In the arc chutes of a 400 V switch, stacks of five of these, set 6° apart round the rotor's axis, draw in the arc behind the parting blades, split it and cool it. The blades sweep past at up to 55 mm radius and up to 22 mm to either side of the rotor's middle, and the rotor's ears follow at up to 43.5 mm radius further out on one side. Two fibre cheeks, 1.5 mm thick and reaching out to about 72 mm radius, hold the stack, with inner faces at -38.1 and +35.5 mm from the rotor's middle and slots of 9.95 x 1.5 mm centred at 53 mm radius; the switch line uses 24,000 a year.

The plate must be magnetic to pull the arc in, so it is DC01 steel, 1.5 mm thick to fit the slots. At 24,000 a year a blanking tool pays. Tumbling takes off the burrs and zinc keeps rust away.

The shape is a U that the blades pass through. Its notch is 52.6 mm wide and ends at 58 mm radius, which leaves at least 3 mm beside the blades and 3 mm beyond their tips. The legs start at 45 mm, 1.5 mm clear of the rotor's ears, and the back ends at 67 mm, so 9 mm of steel joins the legs.

The body is 73.6 mm wide and just fills the space between the cheeks. A tab 10 mm wide on each side presses into its 9.95 mm slot and ends flush with the cheek's outside. The stack then holds together without rivets while it is put in.

The plate also fits its slots turned over, and the cheeks don't stand evenly about the rotor's middle. A notch 50 mm wide, centred on the blades, would leave legs 13.1 and 10.5 mm wide; in a plate turned over it would stand 2.6 mm off and leave only 0.4 mm beside the blades on one side. So the notch reaches 2.6 mm further toward the more distant cheek; both legs are 10.5 mm wide and the plate is the same either way up.

The model, in build123d:

```python
"""Arc plate. x is the radius from the rotor's axis and y runs across the pole; the blades pass through its notch."""

from build123d import *

POLE_W = 80
POLE_FLOOR = 3
TONGUE_W, TONGUE_PITCH = 8, 14
CONTACT_FACES = (TONGUE_W / 2, TONGUE_PITCH + TONGUE_W / 2)
BLADE_L = 110
BLADE_T = 4
ARC_T = 1.5
ARC_TAB = 53
CHUTE_PLAY = 0.4  # between an arc chute and the next pole, which has to seat on the housing's rim
CHUTE_FROM, CHUTE_TO = CHUTE_PLAY - POLE_W / 2, POLE_W / 2 - POLE_FLOOR


def oblong(x0, x1, y0, y1, radius=0):
    with BuildSketch() as shape:
        with Locations(((x0 + x1) / 2, (y0 + y1) / 2)):
            Rectangle(abs(x1 - x0), abs(y1 - y0))
        if radius:
            fillet(shape.vertices(), radius)
    return shape.sketch


def cut(shapes):
    add(shapes, mode=Mode.SUBTRACT)


reach = CONTACT_FACES[1] + BLADE_T + 3
with BuildPart() as plate:
    with BuildSketch():
        add(oblong(ARC_TAB - 8, ARC_TAB + 14, CHUTE_FROM + ARC_T, CHUTE_TO - ARC_T))
        add(oblong(ARC_TAB - 5, ARC_TAB + 5, CHUTE_FROM, CHUTE_TO))
        cut(oblong(0, BLADE_L / 2 + 3, CHUTE_FROM + CHUTE_TO - reach, reach, 2))  # midway between the cheeks, so that the plate fits either way up
    extrude(amount=ARC_T / 2, both=True)

result = plate.part
```
